On each side of a drone's body, four flat bars stand out from the axle in an X and carry lamps and a camera. This block holds the bars' inner ends on the axle. Datum: the block's centre, on the axle.

- Axle: 19.96 mm thin-walled tube, with a 3 mm dowel hole in its underside at the datum.
- Bars at 45, 135, 225 and 315 degrees. Their ends are 1.5 mm thick and 19 mm wide, with the width along the axle. They start 16 mm from the axis and have two 2.2 mm holes 22 mm out, 5 mm either side of the datum plane.
- Neighbours along the axle: a fixed face 10 mm inboard and a collar 13 mm outboard. Touch neither.
- Load: about 8 N downward, 160 mm forward, in a hard landing.
- Bars must be replaceable.
- Ten a year.

The load is small: 8 N × 0.16 m = 1.3 N·m about the axle. What counts is that the bars point the right way, because the camera's aim depends on them.

I sinter the block in PA12 as a 26 mm hub with four clevises. It is 19.4 mm long, so it takes the bars' full width and still stands 0.3 mm off the inboard face. That leaves the dowel alone to place it along the tube. The dowel's hole is reamed to 3.03 mm with the block held by its clevises, which ties the X to the tube's own hole. The bore is 20.3 mm, which leaves 0.34 mm of play for epoxy. Within that play the block can still pivot on the dowel where it passes the tube's wall. The block's centre, 9.7 mm above, can shift 0.17 mm sideways: 1 degree either way. So a jig holds the tube and the clevises true until the epoxy has set.

Each clevis is 5.5 mm thick with a 1.8 mm slot, 12 mm deep and flared at the mouth. Two M2 bolts side by side stop a bar swinging in its slot, and undoing them frees it.

The model, in build123d:

```python
"""X block."""

from build123d import *

AXLE_D = 20
BOND = 0.3
REAMED = 0.03
LEAD_IN = 0.3
PLATE_T = 1.5  # the bars' ends
BLOCK_GAP = 0.3  # to the fixed face inboard, since the dowel alone places the block along the tube
KEY_D = 3
FRAME_W = 20
BAR_START = 16
BAR_HOLE_END = 6
BAR_BOLT = 5
CLEVIS_T, CLEVIS_L = 5.5, 12
X_HUB_D, X_BLOCK_W = 26, FRAME_W - 2 * BLOCK_GAP  # the length stays clear of the fixed face inboard
M2_SINTERED = 2.4
DOWN = (Align.CENTER, Align.CENTER, Align.MAX)


def through_bore(d, length, play=BOND):
    """A seat along x, with a lead-in at both ends."""
    r, x = (d + play) / 2, length / 2
    with BuildPart() as bore:
        with BuildSketch():
            Polygon((-x, 0), (x, 0), (x, r + LEAD_IN), (x - LEAD_IN, r), (LEAD_IN - x, r), (-x, r + LEAD_IN), align=None)
        revolve(axis=Axis.X)
    return bore.part


DIAGONALS = (45, 135, 225, 315)


def clevis_slot():
    """Takes an X bar's end, from its floor at x = 0 to a flared mouth."""
    half = (PLATE_T + BOND) / 2
    side = [(0, half), (CLEVIS_L - 2 * LEAD_IN, half), (CLEVIS_L, half + LEAD_IN)]
    with BuildSketch() as slot:
        Polygon(*[(x, -y) for x, y in side], *side[::-1], align=None)
    return slot.sketch


bore, slot = through_bore(AXLE_D, X_BLOCK_W), clevis_slot()
with BuildPart() as block:
    with BuildSketch(Plane.YZ):
        Circle(X_HUB_D / 2)
        with PolarLocations(0, 4, 45):
            Rectangle(BAR_START + CLEVIS_L, CLEVIS_T, align=(Align.MIN, Align.CENTER))
        with PolarLocations(BAR_START, 4, 45):
            add(slot, mode=Mode.SUBTRACT)
    extrude(amount=X_BLOCK_W / 2, both=True)
    for angle in DIAGONALS:
        with Locations(Rot(angle, 0, 0) * Pos(0, BAR_START + BAR_HOLE_END)):
            with GridLocations(2 * BAR_BOLT, 0, 2, 1):
                Cylinder(M2_SINTERED / 2, CLEVIS_T, mode=Mode.SUBTRACT)
    Cylinder((KEY_D + REAMED) / 2, X_HUB_D, align=DOWN, mode=Mode.SUBTRACT)
    add(bore, mode=Mode.SUBTRACT)

result = block.part
```
